This ring keeps a spring-loaded sleeve from sliding off the mouth of a refrigerant coupler. It sits in a half-round groove of 0.5 mm radius, centred on the surface of a 19.5 mm barrel and 1.4 mm above the mouth, and must go on over that barrel as the last part at this end. The sleeve's 45 degree inner cone rests on it with 9.4 N and may be knocked against it with 150 N, in a workshop with oil and damp; 20,000 a year are wanted.

Round wire of 1 mm fills the groove and leaves half its thickness standing out for the cone to rest on. The cone pushes the wire inward as hard as it pushes it along the axis, so a knock seats the ring deeper.

The ring covers 340 degrees. The gap lets it spread over the barrel, and the cone still finds support almost all the way round. It is bent a little tighter than it sits, so it grips the groove. To pass the barrel, its mean radius grows from 9.75 to 10.25 mm, which strains the wire by a further 0.5 x (1/9.75 - 1/10.25) = 0.25 percent on average and about twice that opposite the gap. Soft wire would stay open, so it is stainless spring steel, which also stands the damp. It is coiled, cut and stress relieved.

The part in CadQuery (millimetres):

```python
"""Stop ring, as it sits in its groove. The origin is at the ring's centre, 1.4 mm above the mouth; +Z points away from the mouth."""

import cadquery as cq

BARREL_D = 19.5
RING_WIRE = 1
RING_ARC = 340

result = (
    cq.Workplane("XZ")
    .moveTo(BARREL_D / 2, 0)
    .circle(RING_WIRE / 2)
    .revolve(RING_ARC, (0, 0, 0), (0, 1, 0))
)
```
